A 36 mm cable conduit runs round the outside of a robot's turning column, and this bracket holds it off the casting. It sits on a level pad with two M6 threads, 54 mm apart. Outward from that screw line, the pad ends after 14 mm, and a ring on the column, 9 to 14 mm lower, reaches out 38 mm. Inward, the casting rises 14 mm behind the line. The bought conduit holder has a foot of 34 × 28 mm with two M5 threads, 18 mm apart, in its underside. A key must reach these from below. Allow for a tug of 100 N up or down at the holder. Oil mist is present. Build 1,500 a year.

The holder is screwed on from below, so its screws must lie outside the ring. I put them 50 mm out from the pad's screws. That leaves about 7 mm between the ring and the screw heads.

A flat blank is enough, laser cut from 3.04 mm DC01 sheet with no bend. It is 72 mm wide at the pad, for the two M6 screws, and tapers to 36 mm under the holder's foot. The inner edge stops 10 mm behind the screw line, 4 mm clear of the casting.

A tug down bends the plate over the pad's edge, where the lever is 36 mm and the width about 69 mm. That gives 100 × 36 / (69 × 3.04² / 6) = 34 MPa. A tug up bends it at the screw line, where the lever is 50 mm and the holes leave 72 − 2 × 6.6 = 58.8 mm of width. That gives 100 × 50 / (58.8 × 3.04² / 6) = 55 MPa. Both are low for this steel. The corners have a radius of 5 mm, so no point can dig into the conduit. That doesn't blunt the edges that the laser leaves, so they are deburred all round.

CAD program (FreeCAD, mm):

```python
"""Ring bracket."""

import FreeCAD as App
import Part
from FreeCAD import Vector

CLEAR = {3: 3.4, 4: 4.5, 5: 5.5, 6: 6.6, 8: 9, 10: 11, 20: 22}

PLATE_THICK = 3.04
RING_PAD_SCREWS = [(-27, 0), (27, 0)]
RING_HOLDER_OUT = 50
HOLDER_SCREWS = [(-9, 0), (9, 0)]


def through(thick, spots, d):
    return [Part.makeCylinder(d / 2, thick + 2, Vector(x, y, -1)) for x, y in spots]


RING_BRACKET = [(-36, 10), (-36, -10), (-18, -RING_HOLDER_OUT - 14), (18, -RING_HOLDER_OUT - 14), (36, -10), (36, 10)]
RING_BRACKET_HOLES = through(PLATE_THICK, RING_PAD_SCREWS, CLEAR[6]) + through(PLATE_THICK, [(x, y - RING_HOLDER_OUT) for x, y in HOLDER_SCREWS], CLEAR[5])


def make_ring_bracket():
    outline = Part.makePolygon([Vector(x, y, 0) for x, y in [*RING_BRACKET, RING_BRACKET[0]]])
    bracket = Part.Face(outline).extrude(Vector(0, 0, PLATE_THICK))
    corners = [e for e in bracket.Edges if e.BoundBox.ZLength > PLATE_THICK / 2]
    bracket = bracket.makeFillet(5, corners)
    return bracket.cut(RING_BRACKET_HOLES)


result = make_ring_bracket()
Part.show(result)
```
